Two steel bobbins overhang their small gearmotors, whose bearings cannot take the wires' pull. This part supports their outer ends, limits their turn and carries a circuit board.

Datum: x = 0 midway between the bobbins, z = 0 at their axes, y = 0 at the carriage's front face. The axes are at x = ±6.5. Each journal is 7.4 mm across and runs from y = -0.3 to 4.0. On it, up to y = 1.1, sits a lug 2 mm wide that reaches 4.65 mm radius; at rest it points up and 50 degrees outward. It must be free to turn 115 degrees each way.

The wires pull each bobbin with 30 N, and with up to 51 N when the tip is forced and the clutch slips, down and 25 degrees inward. A slip clutch limits the torque on a stopped lug to 0.14 N m. The carriage has 4.4 mm sockets, 1.4 mm deep, at x = ±9.7, z = -10, with screw holes behind them. An 11.6 mm tube socket stands below z = -7, with its axis at x = 0, y = -5.5. Beyond x = -13.2 a wall of the carriage stands forward to y = 4.3, from z = -11.5 to 0.5. The board's back lies at y = 6.5, on the same screws. Make 20,000 a year.

The bores must take load before the motors' bearings do. Each is 7.6 mm for a 7.4 mm journal, and its centre is set off by 0.1 mm against the wires' pull. The journal thus touches on the loaded side from the start, and all the play lies on the idle side.

I mould the plate in PC-ABS, 2.6 mm thick, and grease the bores. Behind its chamfered mouth a bore bears over 2.3 mm. If it took the whole 51 N, the pressure would be 51 / (7.4 x 2.3) = 3.0 MPa.

The lug runs in a pocket 1.4 mm deep. What is left standing opposite its rest position is the stop for both directions. It also lies where the wires pull, so the journal keeps the full thickness there. At 0.14 N m the lug presses on it with about 38 N on less than 1 mm², which has to be tested.

Two dowels of 4.3 mm locate the plate in the carriage, and the screws pass through them. Bosses and two pegs hold the board at y = 6.5. The lower edge is cut out round the tube's socket.

The model, in CadQuery:

```python
"""Journal plate. Carries the bobbins' greased outer ends and the sensor board.

Each bore is set off against the wires' pull: its play lies on the idle side, so the journal bears before the gearbox's bush does.
The brief's y = 0 lies at y = 5.5 here, and its z = 0 at z = 66."""

import math
import cadquery as cq

DRAFT = 0.6  # degrees, on deep moulded walls
PLAY = 0.2  # of a journal in its bore, on the diameter
BOSS_D = 5.4
CLEAR_D = 2.4
DECK_Z = 59
DECK_X = 13.2
DECK_Y = 5.5
SOCKET_D = 11.6
BOBBIN_X = 6.5
BOBBIN_Z = 66
FLANGE_D = 9.6
JOURNAL_D = 7.4
HORN_TURN = 50
WIRE_LEAN = 25  # a pair of wires rises to its bobbin leaning outward by this
BOBBIN_LUG, BOBBIN_TURN = (2, 1.4), 115  # stop lug (width, height), and how far it lets a bobbin turn each way
DOWEL_X, DOWEL_Z, DOWEL_D, DOWEL_L, JOURNAL_T = 9.7, 56, 4.3, 1.2, 2.6
SENSOR_Y = 12
N20_W = 12


def lean(height):
    return abs(height) * math.tan(math.radians(DRAFT))


def turned(profile, x, z):
    """Revolves the outline (radius, height) about the line along y through (x, z)."""
    return cq.Workplane("XY", origin=(x, 0, z)).polyline(profile).close().revolve(360, (0, 0), (0, 1))


def boss(d, root, end, x, z):
    """A drafted round of diameter d at its root."""
    return turned([(0, root), (d / 2, root), (d / 2 - lean(end - root), end), (0, end)], x, z)


def bore(d, mouth, floor, x, z, lead_in=0.3, drafted=False):
    """The tool for a hole of diameter d at its floor, with a chamfered mouth."""
    r, step = d / 2 + (lean(floor - mouth) if drafted else 0), math.copysign(lead_in, floor - mouth)
    rim = [(r + lead_in, mouth), (r, mouth + step)] if lead_in else [(r, mouth)]
    return turned([(0, mouth), *rim, (d / 2, floor), (0, floor)], x, z)


def polar(r, angle):
    return r * math.cos(math.radians(angle)), r * math.sin(math.radians(angle))


WALL_TOP = BOBBIN_Z + N20_W / 2 + 1

set_off_z, set_off_x = polar(PLAY / 2, WIRE_LEAN)
face, swing = DECK_Y + JOURNAL_T, BOBBIN_TURN + math.degrees(math.asin(BOBBIN_LUG[0] / (JOURNAL_D + PLAY)))

socket = (
    cq.Workplane("XY", origin=(0, DECK_Y, DECK_Z + 0.4 - 12))
    .box(SOCKET_D + 0.8, JOURNAL_T, 12, centered=(True, False, False))
    .edges("|Y").fillet(1.5)
)
plate = (
    cq.Workplane("XY", origin=(0, DECK_Y, DOWEL_Z - 3))
    .box(2 * DECK_X - 0.4, JOURNAL_T, WALL_TOP - DOWEL_Z + 3, centered=(True, False, False))
    .edges("|Y").fillet(2.5)
    .cut(socket)
)
for side in (-1, 1):
    dowel, lug = (side * DOWEL_X, DOWEL_Z), side * HORN_TURN
    plate = plate.union(boss(BOSS_D, face, SENSOR_Y, *dowel))
    plate = plate.union(turned([(0, DECK_Y), (DOWEL_D / 2, DECK_Y), (DOWEL_D / 2, DECK_Y - DOWEL_L + 0.2), (DOWEL_D / 2 - 0.2, DECK_Y - DOWEL_L), (0, DECK_Y - DOWEL_L)], *dowel))
    plate = plate.cut(bore(CLEAR_D - 0.1, SENSOR_Y, DECK_Y - DOWEL_L, *dowel, lead_in=0, drafted=True))
    plate = plate.union(boss(2, face, SENSOR_Y, side * (DECK_X - 2), WALL_TOP - 2))
    plate = plate.cut(bore(JOURNAL_D + PLAY, DECK_Y, face, side * (BOBBIN_X + set_off_x), BOBBIN_Z + set_off_z))
    # sweep of the bobbin's stop lug
    sweep_r = FLANGE_D / 2 + 0.3
    lug_sweep = (
        cq.Workplane(cq.Plane(origin=(side * BOBBIN_X, DECK_Y, BOBBIN_Z), xDir=(0, 0, 1), normal=(0, 1, 0)))
        .moveTo(0, 0)
        .lineTo(*polar(sweep_r, lug - swing))
        .threePointArc(polar(sweep_r, lug), polar(sweep_r, lug + swing))
        .close()
        .extrude(BOBBIN_LUG[1])
    )
    plate = plate.cut(lug_sweep)

result = plate
```
